Design the front end plate of a servo motor, which carries the front shaft bearing and bolts the motor to its machine; 1,000 are needed a year. Measured from the mounting face, it must offer a NEMA 34 face (73 mm pilot, four M5 screws on a 69.6 mm square) and hold a 32 x 9 mm bearing, its rear face 10 mm behind, against movement both ways with a standard 32 mm bore circlip. A steel housing of 72 mm bore and 81 mm outside butts against it 11.5 mm behind, and four M4 cap screws on a 33.5 mm radius, midway between the M5 screws, run from the front through the housing's bore into the end bell behind it, and so clamp the housing against the plate. Windings turn within a 28 mm radius from 13.5 mm behind the face. The bearing presses with 186 N, peak torque is 7.06 N m, and the plate should weigh under 0.3 kg.

The mass limit rules out steel: this plate is about 81 cm³, which is 0.22 kg in aluminium 6061-T6 and 0.64 kg in steel. I saw it from square bar and turn the pilot and bearing seat in one chucking, so that the shaft runs true to the machine. The mill then cuts the 84 mm square and the holes.

The bearing sits against a 1.5 mm shoulder with a 27 mm opening, which touches only its outer ring. Its circlip groove begins 1 mm behind the mounting face and runs into the 3 mm pilot, so the plate needs no extra thickness for it. A 71.94 mm spigot, 2.5 mm high, centres the housing. It is hollowed to 65 mm to clear the windings, and cut away where the screws pass. The M4 heads sit in 8 mm recesses, 4.5 mm below the mounting face, so they end 0.5 mm under it. These recesses break through the pilot's edge, which still locates on the arcs between them.

CAD program (CadQuery, mm):

```python
"""Flange."""

import math
import cadquery as cq

LEAD_IN = 0.5  # chamfer of the bearing's bore and the spigot
EDGE = 0.3  # broken edges
SPIGOT_PLAY = 0.06  # off the spigot's diameter
FLANGE_SIDE, FLANGE_T, FLANGE_CORNER = 84, 11.5, 3
BOLT_PITCH, BOLT_HOLE, BOLT_MOUTH = 69.6, 5.5, 6.7
PILOT_D, PILOT_H = 73, 3
FRONT_BEARING_D, FRONT_BEARING_WIDTH = 32, 9  # 6002-2Z/C3 in an H7 bore
BORE_CLIP_GROOVE, BORE_CLIP_SLOT = 33.7, 1.3  # DIN 472 32 x 1.2
FRONT_BEARING_Z = -10  # its rear face
FRONT_CLIP_Z = FRONT_BEARING_Z + FRONT_BEARING_WIDTH
FLANGE_BORE = 27  # the shoulder meets the outer ring only
HOUSING_BORE = 72
SPIGOT_H, SPIGOT_BORE = 2.5, 65
TIE_R, TIE_ANGLES = 33.5, (0, 90, 180, 270)  # midway between the M5 screws
TIE_HOLE = 4.5
TIE_RECESS = 8
TIE_Z = -4.5


def polar(r, angle):
    return (r * math.cos(math.radians(angle)), r * math.sin(math.radians(angle)))


plate = (
    cq.Workplane("XY")
    .rect(FLANGE_SIDE, FLANGE_SIDE)
    .extrude(-FLANGE_T)
    .edges("|Z")
    .fillet(FLANGE_CORNER)
    .faces("<Z or >Z")
    .edges()
    .chamfer(EDGE)
)
pilot = cq.Workplane("XY").circle(PILOT_D / 2).extrude(PILOT_H).faces(">Z").edges().chamfer(EDGE)
spigot = (
    cq.Workplane("XY", origin=(0, 0, -FLANGE_T))
    .circle((HOUSING_BORE - SPIGOT_PLAY) / 2)
    .extrude(-SPIGOT_H)
    .faces("<Z")
    .edges()
    .chamfer(LEAD_IN)
    .faces("<Z")
    .workplane()
    .hole(SPIGOT_BORE)
)

# half section of the bore, from its (diameter, z) corners
groove = FRONT_CLIP_Z + BORE_CLIP_SLOT
corners = [
    (0, PILOT_H),
    (FRONT_BEARING_D + 2 * LEAD_IN, PILOT_H),
    (FRONT_BEARING_D, PILOT_H - LEAD_IN),
    (FRONT_BEARING_D, groove),
    (BORE_CLIP_GROOVE, groove),
    (BORE_CLIP_GROOVE, FRONT_CLIP_Z),
    (FRONT_BEARING_D, FRONT_CLIP_Z),
    (FRONT_BEARING_D, FRONT_BEARING_Z),
    (FLANGE_BORE, FRONT_BEARING_Z),
    (FLANGE_BORE, -FLANGE_T),
    (0, -FLANGE_T),
]
bore = (
    cq.Workplane("XZ")
    .polyline([(d / 2, z) for d, z in corners])
    .close()
    .revolve(360, (0, 0, 0), (0, 1, 0))
)
flange = plate.union(pilot).union(spigot).cut(bore)

for face in (cq.Plane.XY(), cq.Plane((0, 0, -FLANGE_T), (1, 0, 0), (0, 0, -1))):
    flange = (
        flange.copyWorkplane(cq.Workplane(face))
        .rarray(BOLT_PITCH, BOLT_PITCH, 2, 2)
        .cskHole(BOLT_HOLE, BOLT_MOUTH, 90, depth=FLANGE_T)
    )

ties = [polar(TIE_R, a) for a in TIE_ANGLES]
flange = (
    flange.copyWorkplane(cq.Workplane("XY", origin=(0, 0, PILOT_H)))
    .pushPoints(ties)
    .cboreHole(TIE_HOLE, TIE_RECESS, PILOT_H - TIE_Z)
)
# the spigot gives way to the screws
flange = flange.cut(
    cq.Workplane("XY", origin=(0, 0, -FLANGE_T))
    .pushPoints(ties)
    .circle(TIE_RECESS / 2)
    .extrude(-SPIGOT_H)
)

result = flange
```
